This part is the deck and both sides of a benchtop centrifuge, lowered over the finished chassis.

Datum: the rotor's axis and the chassis floor's top face; y points to the rear.
- Deck surface at height 164; sides down to the floor; 320 wide at most.
- Round opening, 274 across, for a push-on gasket.
- Inside, a guard ring 304 across must stay clear.
- Hinge lugs rise through the deck at x = ±147.7 to ±150.7, from y = 136 rearwards.
- M4 screws come up through the floor at (±136, ±102) and need threads here. Two more enter the rear wall (outer face y = 159.5) at x = ±90, height 151.
- The lock's frame, at y = -165, is screwed under the deck at (±90, -153).
- Two lid springs press down with about 120 N each at (±70, 137).
- Spills on the deck must not run forward into the electronics. Wiped with ethanol.

3,000 a year.

Deck and sides in one bent sheet leave no seam for spills along the top edges. I use DC01 steel, 1.5 mm thick, laser cut, bent with 1.5 mm inner radii and powder coated. That avoids a large press tool at 3,000 a year.

The sheet is 316 wide, which leaves 4.5 mm between each side and the ring. Beside the gasket's opening the deck narrows to 21 mm, and the sides, bent down there, stiffen it. A rear flange 20 mm deep does the same behind the lid springs and takes the two rear screws.

The front edge turns up 5.5 mm as a dam, to make liquid run off sideways. It reaches x = ±153.5, which leaves room at each end for a 1.5 mm wide bending slot and the 3 mm of the side's bend. If it stopped at ±145, 13 mm short of each side, a spill could get round its ends into the front. The slots go through the deck, so after coating they are filled with neutral-cure silicone, which stands ethanol. The dam can't follow the sides' bends, so the silicone runs on over them along the front edge, as a ridge 2 mm high. A foam strip on the lock's frame closes the gap in front of the dam; I ask the frame's designer to lengthen it from 290 to 307 mm to match. At the bottom of the sides, four tabs 28 mm wide turn inwards, with holes for clinch nuts because the sheet is too thin for an M4 thread. The slots for the hinge lugs are open at the rear.

CAD program (build123d, mm):

```python
"""Housing. z = 0 is the bench, 42 below the chassis floor's top face."""

import math
from build123d import *

REAR = 161
JOINT_Y = -165
BASE_TOP = 42
DECK = 206
TOWERS = [(x, y) for x in (-136, 136) for y in (-102, 102)]
HOUSING_T = 1.5
BRACKET_T = 3
HOUSING_HALF, TAB_W, TAB_TO, REAR_LAP, LAP_HALF = 158, 28, 128, 20, 120
DAM_H = 5.5
DAM_HALF = 153.5  # the slots at its ends reach the sides' bends, and are filled with silicone
FOAM_GAP = 1
DECK_SCREWS = [(x, -153) for x in (-90, 90)]
LAP_SCREWS = [(x, 193) for x in (-90, 90)]
M4_CLEAR = 4.5
M4_CLINCH = 5.4
DECK_HOLE_R = 137
LUG_X = 147.7
LUG_FOOT = 136
UP = (Align.CENTER, Align.CENTER, Align.MIN)


def facing(y):
    """The plane at y that faces the user, drawn in x and z."""
    return Plane.XZ.offset(-y)


def folded(points, t, r):
    """The section of a sheet whose middle runs through the points, with an inner bend radius r."""
    with BuildSketch(mode=Mode.PRIVATE) as section:
        with BuildLine():
            FilletPolyline(points, radius=r + t / 2)
        trace(line_width=t)
    return section.sketch


def outline(points, radii=None):
    """A closed polygon; radii: {corner's number: radius}."""
    with BuildSketch(mode=Mode.PRIVATE) as shape:
        with BuildLine():
            Polyline(points, close=True)
        make_face()
        for k, r in (radii or {}).items():
            fillet(shape.vertices().sort_by_distance((*points[k], 0))[0], r)
    face = shape.face()
    return face if face.normal_at().Z > 0 else -face


def bore(plane, places, d, depth):
    """Round holes from a plane, along its normal."""
    with BuildPart(mode=Mode.PRIVATE) as holes:
        with BuildSketch(plane):
            with Locations(*places):
                Circle(d / 2)
        extrude(amount=depth)
    return holes.part


def beside(at, places):
    return [(at[0] + a, at[1] + b) for a, b in places]


t, front = HOUSING_T, JOINT_Y + 0.3
x, top = HOUSING_HALF - t / 2, DECK - t / 2
tab = [(TAB_TO, 0), (HOUSING_HALF, 0), (HOUSING_HALF, 4 * t), (HOUSING_HALF - t, 4 * t), (HOUSING_HALF - t, t), (TAB_TO, t)]
with BuildPart() as housing:
    with BuildSketch(facing(REAR)):
        add(folded([(-x, BASE_TOP), (-x, top), (x, top), (x, BASE_TOP)], t, t))
    extrude(amount=REAR - front)
    for at_x, at_y in TOWERS:  # screw tabs
        side = math.copysign(1, at_x)
        with Locations((side * x, at_y, BASE_TOP)):
            Box(2 * t, TAB_W + 2 * t, 3 * t, align=UP, mode=Mode.SUBTRACT)
        with BuildSketch(facing(at_y)):
            add(outline([(side * a, BASE_TOP + h) for a, h in tab], {1: 2 * t, 4: t}))
        extrude(amount=TAB_W / 2, both=True)
    with Locations((0, REAR, DECK)):
        Box(2 * (LAP_HALF + t), 8 * t, 2 * t, mode=Mode.SUBTRACT)
    with BuildSketch(Plane.YZ):  # rear flange
        add(folded([(REAR - 6 * t, top), (REAR - t / 2, top), (REAR - t / 2, DECK - REAR_LAP)], t, t))
    extrude(amount=LAP_HALF, both=True)
    with Locations((0, JOINT_Y + FOAM_GAP, DECK)):
        Box(2 * (DAM_HALF + t), 6 * t, 2 * t, mode=Mode.SUBTRACT)
    with BuildSketch(Plane.YZ):  # the dam
        add(outline(beside((JOINT_Y + FOAM_GAP, DECK), [(3 * t, 0), (3 * t, -t), (0, -t), (0, DAM_H), (t, DAM_H), (t, 0)]), {2: 2 * t, 5: t}))
    extrude(amount=DAM_HALF, both=True)
    with BuildSketch(Plane.XY.offset(DECK)):
        Circle(DECK_HOLE_R)
        with Locations(*[(side * (LUG_X + BRACKET_T / 2), LUG_FOOT - 2) for side in (-1, 1)]):
            Rectangle(BRACKET_T + 2, 40, align=(Align.CENTER, Align.MIN))
    extrude(amount=-t, mode=Mode.SUBTRACT)
    add(bore(Plane.XY.offset(BASE_TOP), TOWERS, M4_CLINCH, t), mode=Mode.SUBTRACT)
    add(bore(facing(REAR), LAP_SCREWS, M4_CLEAR, t), mode=Mode.SUBTRACT)
    add(bore(Plane.XY.offset(DECK), DECK_SCREWS, M4_CLEAR, -t), mode=Mode.SUBTRACT)

result = housing.part
```
